One hatch closes the belly of a 0.94 kg drone that lands on it. It is opened at every battery change.

- Datum: centreline, Y aft with the tip of the foam nose at Y 9, Z up from the ground.
- The opening runs from Y 35 to 265 and is up to 112 mm wide at its seat, Z 22. It widens downward by 1.5° a side.
- Outside, it continues the body: lowest line at Z 10.5 at Y 36, Z 1 from Y 120 to 180, Z 5 at Y 240, Z 8 at Y 262.
- Front: a bonded tongue, 22 × 34 × 2 mm, starts at Y 27, its top at Z 22.
- Camera window ring: 42 mm across, at X 12, Y 189.
- A camera grip hangs down 12 mm at X -28, Y 189, 8 × 26 mm.
- Rear: a bonded latch cup, 35 mm across, at Y 242, top at Z 18.1. A fixed post with a 32 × 18 mm lid reaches down to it.
- Skid: a 0.45 mm ASA shell, bonded to the underside from Y 36 to 272. At the rear it laps over the edge of the tail cowl, Y 265.5, so the hatch lies 1 mm lower than the body from Y 262.
- 500 a year.

A thin cover would need ribs to take a landing. I fill the whole depth between seat and belly with moulded bead foam instead, up to 21 mm, which spreads the blow and weighs little. The tool parts on the belly's surface, and the 1.5° sides release from it and centre the hatch as it closes. The outline stands about 0.2 mm inside the opening at the sides and up to 0.5 mm at the ends.

The tongue lies in a bed 2 mm deep, flush with the top, with 0.1 mm round it for epoxy. A 42.1 mm hole runs right through for the window ring. Beside it a pocket 13 mm deep, 11 × 32 mm at its mouth, clears the camera's grip.

At the rear the cup is let into the underside to Z 18.1, in a seat 35.2 mm across. That leaves 3.9 mm of foam over it. A slot of 33 × 20 mm through that foam lets the post and its lid pass as the hatch swings down.

The part in CadQuery (millimetres):

```python
"""Hatch."""

from math import atan2, cos, exp, radians, sin, tan
import cadquery as cq

CHORD_Z = 45
NOSE_Y, NOSE_FULLNESS = 9, 2.4
BODY = [(90, 63, 3, 95, 4.3, 2.6), (120, 64, 1, 96, 3.7, 2.9), (150, 64, 1, 95, 3.1, 3.1), (180, 64, 1, 94, 2.9, 3.3),
        (210, 63, 2, 94, 3.4, 3.4), (240, 61, 5, 91, 3.7, 3.3), (262, 58, 9, 88, 3.6, 3.1), (278, 53, 12, 85, 3.3, 2.9),
        (290, 45, 15, 81, 2.9, 2.6), (298, 35, 18, 74, 2.6, 2.4), (302, 26, 21, 67, 2.3, 2.2)]
VALLEY, VALLEY_HALF = {180: 1, 210: 3.5, 240: 4.5, 262: 4, 278: 3}, 14
GLUE = 0.1
LAP, LAP_FROM = 1, 262  # hatch and skid lie this much lower from here on, so that the skid laps over the cowl's edge
DRAFT = 1.5
HATCH_Z = 22
HATCH_PLAN = [(25.8, 35.4), (41.8, 52.2), (51.8, 81.1), (55.8, 96.1), (54.8, 241), (38, 264.5)]
PLY = 2
TONGUE = (22, 34)
TONGUE_Y = 27
CAMERA_Y = 189
LENS_X = 12
PULL_TAB = (8, 26, 12)
PULL_TAB_X = -28
LENS_RING_D = 42
LATCH_Y = 242
LATCH_Z = 16
WELL_D = 31
WELL_WALL = 2
POST_LID = (32, 18, 1.6)
LID_PLAY = 1
CATCH_Z = LATCH_Z + 0.1
CATCH_D, CATCH_TOP = WELL_D + 2 * WELL_WALL, CATCH_Z + WELL_WALL


def whole(half):
    return [*half, *[(-x, y) for x, y in half[::-1]]]


def body_section(y, half, belly, top, above, below, valley=0.0):
    """A superellipse across the body, with the valley in its top."""
    points = []
    for k in range(32):
        c, s = sin(radians(k * 360 / 32)), -cos(radians(k * 360 / 32))
        n, high = (above, top - CHORD_Z) if s > 0 else (below, CHORD_Z - belly)
        r = (abs(c) ** n + abs(s) ** n) ** (-1 / n)
        points.append(cq.Vector(half * r * c, y, CHORD_Z + high * r * s - (s > 0) * valley * exp(-(half * r * c / VALLEY_HALF) ** 2)))
    return cq.Wire.assembleEdges([cq.Edge.makeSpline(points, periodic=True, parameters=list(range(33)))])


def fuselage(grow=0.0, lap=0.0):
    """The centre body from nose to tail. grow makes it larger all round and leaves out the valley; lap lowers the belly at the tail."""
    y, half, belly, top, above, below = BODY[0]
    rows = []
    for angle in (3, 12, 22, 33, 44, 55, 66, 78):
        u = cos(radians(angle))
        high = (1 - u ** NOSE_FULLNESS) ** (1 / NOSE_FULLNESS)
        rows.append((y - (y - NOSE_Y + grow) * u, (half + grow) * sin(radians(angle)), CHORD_Z - (CHORD_Z - belly + grow) * high,
                     CHORD_Z + (top - CHORD_Z + grow) * high, above - 2 * u ** 8, below - 0.4 * u))
    for before, (y, half, belly, top, *fullness), after in zip([BODY[0], *BODY], BODY, [*BODY[1:], BODY[-1]]):
        lean = atan2(before[1] - after[1], after[0] - before[0])
        out = grow * cos(lean)
        rows.append((y + grow * sin(lean), half + out, belly - out - lap * (y >= LAP_FROM), top + out, *fullness, 0 if grow else VALLEY.get(y, 0)))
    return cq.Workplane(obj=cq.Solid.makeLoft([body_section(*row) for row in rows]))


def pocket(outline, top, radius, grow=0.0, draft=DRAFT, bottom=-5):
    """A block that widens downward; its outline holds at the top."""
    plan = cq.Wire.makePolygon([cq.Vector(x, y, bottom) for x, y in outline], close=True)
    plan = plan.fillet2D(radius, plan.Vertices())
    if grow or draft:
        plan = plan.offset2D(grow + (top - bottom) * tan(radians(draft)))[0]
    return (
        cq.Workplane("XY", origin=(0, 0, bottom))
        .newObject([plan])
        .toPending()
        .extrude(top - bottom, taper=draft)
    )


def hatch_plug():
    """The hatch before the belly shapes its underside: with the tongue's bed, the lens well, the room for the camera's grip and the hole for the latch's post."""
    tongue_bed = (
        cq.Workplane("XY", origin=(0, TONGUE_Y, HATCH_Z - PLY))
        .box(TONGUE[0] + 2 * GLUE, TONGUE[1] + GLUE, PLY, centered=(True, False, False))
        .edges("|Z")
        .fillet(3)
    )
    grip_room = (
        cq.Workplane("XY", origin=(PULL_TAB_X, CAMERA_Y, HATCH_Z))
        .placeSketch(cq.Sketch().rect(PULL_TAB[0] + 3, PULL_TAB[1] + 6).vertices().fillet(4))
        .extrude(-PULL_TAB[2] - 1, taper=DRAFT)
    )
    lens_well = (
        cq.Workplane("XY", origin=(LENS_X, CAMERA_Y, -5))
        .circle((LENS_RING_D + GLUE) / 2)
        .extrude(HATCH_Z + 5)
    )
    post_hole = (
        cq.Workplane("XY", origin=(0, LATCH_Y, -5))
        .slot2D(POST_LID[0] + LID_PLAY, POST_LID[1] + 2 * LID_PLAY)
        .extrude(HATCH_Z + 5)
    )
    return (
        pocket(whole(HATCH_PLAN), HATCH_Z, 7)
        .cut(tongue_bed)
        .cut(grip_room)
        .cut(lens_well)
        .cut(post_hole)
    )


def belly():
    """The body as the hatch follows it, with the seat of the latch cup sunk into it."""
    seat = (
        cq.Workplane("XY", origin=(0, LATCH_Y, CATCH_TOP))
        .circle(CATCH_D / 2 + GLUE)
        .extrude(-HATCH_Z)
    )
    return fuselage(0, LAP).cut(seat)


result = hatch_plug().intersect(belly())
```
